Two cable looms cross from a control cabinet to its door and run on over the door's inner face to the controller. Please design the support they are tied to there. Each door has three, so we need 300 a year.

The looms lie in corrugated conduit 18 mm across. The conduit runs lengthwise along the support and is held by cable ties, at places up to 78 mm either side of the support's middle. A tie must pass right round support and conduit, and be threaded with the door already finished.

The door's skin is 2 mm mild steel. It keeps out dust and splashes (IP54), so nothing may pierce it, and it is powder coated after its fittings are on. The load is only the weight of the conduit, a few newtons, and the jolt when the door is slammed.

A tie has to get behind the support, and the door may not be drilled. That leads to a small bridge of 1.5 mm DC01 steel, spot-welded by its feet and coated together with the door.

The bridge spans 170 mm, so ties 78 mm from its middle still fit between the legs. It is 12 mm wide, less than the 18 mm conduit, so a tie pulls the conduit down onto it. Its top stands 13 mm off the door, which leaves 11.5 mm underneath to thread a tie.

Each foot is 15 mm long. About 12 mm of that is flat beyond the bend, enough for a weld spot.

The blank is laser cut and folded four times, which needs no tool of its own. It is tumbled before welding, because the ties bear on its edges.

The part in OpenSCAD (millimetres):

```openscad
// Loom bar. A bridge on the door, to which a loom is tied; its feet are spot-welded, and lie on the plane z = its height.

$fn = 96;

SHEET = 1.5;
LOOM_BAR = [170, 12, 13];
LOOM_BAR_FOOT = 15;

length = LOOM_BAR[0];
wide = LOOM_BAR[1];
high = LOOM_BAR[2];
leg = length / 2 - SHEET;

// The unit normal to the left of the way from a to b.
function normal(a, b) = [a[1] - b[1], b[0] - a[0]] / norm(b - a);

// The arc of radius r in the bend at p, between the normals m and n; the bend's centre is at the depth given.
function bend(p, m, n, depth, r) =
    let (
        centre = p + (m + n) * depth / (1 + m * n),
        start = atan2(-m[1], -m[0]),
        turn = acos(m * n),
        steps = ceil($fn * turn / 360)
    )
    [for (i = [0 : steps]) centre + r * [cos(start + turn * i / steps), sin(start + turn * i / steps)]];

// The section of bent sheet or bar: its outer skin runs through the points, turning left.
module folded(points, thick) {
    radius = thick;
    last = len(points) - 1;
    normals = [for (i = [0 : last - 1]) normal(points[i], points[i + 1])];
    skin = [
        points[0],
        for (i = [1 : last - 1])
            each bend(points[i], normals[i - 1], normals[i], radius + thick, radius + thick),
        points[last]
    ];
    inner = [
        points[0] + thick * normals[0],
        for (i = [1 : last - 1])
            each bend(points[i], normals[i - 1], normals[i], radius + thick, radius),
        points[last] + thick * normals[last - 1]
    ];
    polygon(concat(skin, [for (i = [len(inner) - 1 : -1 : 0]) inner[i]]));
}

module channel(width, lip, thick) {
    folded([[-width / 2, lip], [-width / 2, 0], [width / 2, 0], [width / 2, lip]], thick);
}

module foot() {
    folded([[leg + LOOM_BAR_FOOT, high], [leg, high], [leg, high / 2]], SHEET);
}

rotate([90, 0, 0])
    linear_extrude(height = wide, center = true)
        union() {
            channel(length, high / 2, SHEET);
            foot();
            mirror([1, 0]) foot();
        }
```
